- Line or neutral pin of a C20 inlet; two per product, 40,000 a year.
- Datum: back face of the inlet's plastic floor, which is 3 mm thick and moulded round the blade.
- Ahead of it: a C19 connector's contact, made for a pin 6 × 2 mm whose tip stands 17 mm from the datum. The tip must enter without scraping.
- Behind it: a solder tab 0.8 mm thick, with a slot 3.1 × 2.1 mm, to be fixed for good without heat near the plastic.
- 16 A continuous.
- Cord loads of 60 N, shared by three pins: 20 N along the blade, either way.

Brass C260, 2 mm thick, is conductive, stiff and soft enough to rivet. The blade is blanked, bevelled, tumbled and nickel plated against wear.

The tip has 1 mm corner chamfers, and its faces slope 20 degrees down to a 0.8 mm land, so it opens the connector's contact gently.

In the floor, a notch of 0.8 mm radius in each edge fills with plastic. The plastic in the two shears over 2 × 1.6 × 2 = 6.4 mm², so 20 N gives 3.1 MPa.

Behind the floor the blade narrows to 3 mm. The shoulders this leaves, 1.5 mm on each side, seat the tab, and the end is riveted over it into a head 4 × 3 × 0.6 mm: a cold joint, made after moulding. The narrow part carries 16 / (3 × 2) = 2.7 A/mm².

CAD program (FreeCAD, mm):

```python
"""Power blade."""

from math import radians, tan

import FreeCAD as App
import Part
from FreeCAD import Vector

INLET_FLOOR = 3
BLADE_W, BLADE_T, BLADE_TIP = 6, 2, 1
BLADE_LAND, BLADE_BEVEL = 0.8, 20
POWER_BLADE = 14
BLADE_NOTCH, NOTCH_Z = 0.8, 2
RIVET_W = 3
RIVET_HEAD = (4, 3, 0.6)
TAB_T = 0.8


def blade_blank(length, shank):
    """z = 0 is the back of the inlet; two notches key the blade in its floor, and its shank stands out behind."""
    tip, bevel = INLET_FLOOR + length, (BLADE_T - BLADE_LAND) / 2 / tan(radians(BLADE_BEVEL))
    outline = Part.makePolygon([
        Vector(-BLADE_W / 2, -BLADE_T / 2, 0),
        Vector(BLADE_W / 2, -BLADE_T / 2, 0),
        Vector(BLADE_W / 2, -BLADE_T / 2, tip - BLADE_TIP),
        Vector(BLADE_W / 2 - BLADE_TIP, -BLADE_T / 2, tip),
        Vector(-BLADE_W / 2 + BLADE_TIP, -BLADE_T / 2, tip),
        Vector(-BLADE_W / 2, -BLADE_T / 2, tip - BLADE_TIP),
        Vector(-BLADE_W / 2, -BLADE_T / 2, 0),
    ])
    blade = Part.Face(outline).extrude(Vector(0, BLADE_T, 0))
    tail = Part.makeBox(RIVET_W, BLADE_T, shank, Vector(-RIVET_W / 2, -BLADE_T / 2, -shank))
    notch = Part.makeCylinder(
        BLADE_NOTCH, 2 * BLADE_T, Vector(BLADE_W / 2, -BLADE_T, NOTCH_Z), Vector(0, 1, 0)
    )
    notches = [notch, notch.mirror(Vector(0, 0, 0), Vector(1, 0, 0))]
    corner = Part.makePolygon([
        Vector(-BLADE_W, BLADE_LAND / 2, tip),
        Vector(-BLADE_W, BLADE_T / 2, tip - bevel),
        Vector(-BLADE_W, BLADE_T / 2, tip),
        Vector(-BLADE_W, BLADE_LAND / 2, tip),
    ])
    lead_in = Part.Face(corner).extrude(Vector(2 * BLADE_W, 0, 0))
    lead_ins = [lead_in, lead_in.mirror(Vector(0, 0, 0), Vector(0, 1, 0))]
    return blade.fuse(tail).cut(notches + lead_ins)


length = POWER_BLADE

head_w, head_d, head_t = RIVET_HEAD
head = Part.makeBox(head_w, head_d, head_t, Vector(-head_w / 2, -head_d / 2, -TAB_T - head_t))

result = blade_blank(length, TAB_T).fuse(head).removeSplitter()
Part.show(result)
```
